- One at each end of a sweeping roller: holds the roller's bearing in the deck's side plate.
- Datum: outer face of the side plate, on the roller's axis; z outward.
- Side plate: 3 mm steel on a welded hood, with a 32.25 mm hole and three M3 threads on a 43 mm circle.
- Sealed bearing 10 × 26 × 8 mm, from z −3 to z 5. It must not move outward.
- A belt pulley starts at z 7.5, and a cover leaves a 60 mm circle free round the axis.
- The belt pulls with up to 120 N, 20 mm outside the plate.
- Hair and dust all round. 600 a year, the same piece for both ends.

A laser-cut hole in a 3 mm plate can't seat a bearing, so a turned aluminium ring does. Seat and spigot come from one chucking and are concentric.

The 32 mm spigot has 0.25 mm of play in the plate. That lets the two housings settle to the shaft before their screws are tightened, which a welded hood needs. The spigot is as deep as the plate, so the seat begins flush with the plate's inner face and is the full 8 mm long. It measures 25.99 mm, for a press fit.

Outside the bearing a 2 mm lip, with a 22 mm opening, stops it moving outward. The lip ends at z 7, 0.5 mm short of the pulley. The flange is 54 mm across and 5 mm thick; it covers the screw circle and stays 3 mm inside the belt cover. Under 120 N the seat is hardly stressed.

The model, in CadQuery:

```python
"""Bearing housing."""

import math
import cadquery as cq

CLEAR = {3: 3.4, 4: 4.5, 5: 5.5, 6: 6.6, 8: 9}  # ISO 273 clearance holes
SHEET = 3


def sin(degrees):
    return math.sin(math.radians(degrees))


def cos(degrees):
    return math.cos(math.radians(degrees))


def ring(diameter, count, start=0, centre=(0, 0)):
    """Points on a pitch circle."""
    return [(centre[0] + diameter / 2 * cos(start + 360 * k / count), centre[1] + diameter / 2 * sin(start + 360 * k / count)) for k in range(count)]


BEARINGS = {"6003": (17, 35, 10), "6902": (15, 28, 7), "6000": (10, 26, 8)}  # ISO 15: bore, outside, width
HOUSING_SPIGOT, HOUSING_D, HOUSING_FLANGE, HOUSING_SCREWS = 32, 54, 5, ring(43, 3, 90)


def bearing_seat(bearing):
    """Diameter (M7) and width of an outer ring's seat."""
    _, outside, width = BEARINGS[bearing]
    return outside - 0.01, width


seat, width = bearing_seat("6000")
floor = width - SHEET

spigot = (
    cq.Workplane("XY", origin=(0, 0, -SHEET))
    .circle(HOUSING_SPIGOT / 2)
    .extrude(SHEET + floor + 2)
    .faces(">Z").edges().chamfer(0.5)
)

housing = (
    cq.Workplane("XY")
    .circle(HOUSING_D / 2)
    .extrude(HOUSING_FLANGE)
    .faces(">Z").edges().chamfer(0.5)
    .union(spigot)
)

# bearing seat, open below, with a lip above
housing = (
    housing
    .copyWorkplane(cq.Workplane("XY", origin=(0, 0, -SHEET)))
    .circle(seat / 2)
    .cutBlind(width)
    .faces("<Z").edges().chamfer(0.5)
    .copyWorkplane(cq.Workplane("XY"))
    .circle((seat - 4) / 2)
    .cutThruAll()
)

# screw holes
housing = (
    housing
    .copyWorkplane(cq.Workplane("XY"))
    .pushPoints(HOUSING_SCREWS)
    .circle(CLEAR[3] / 2)
    .cutThruAll()
)

result = housing
```
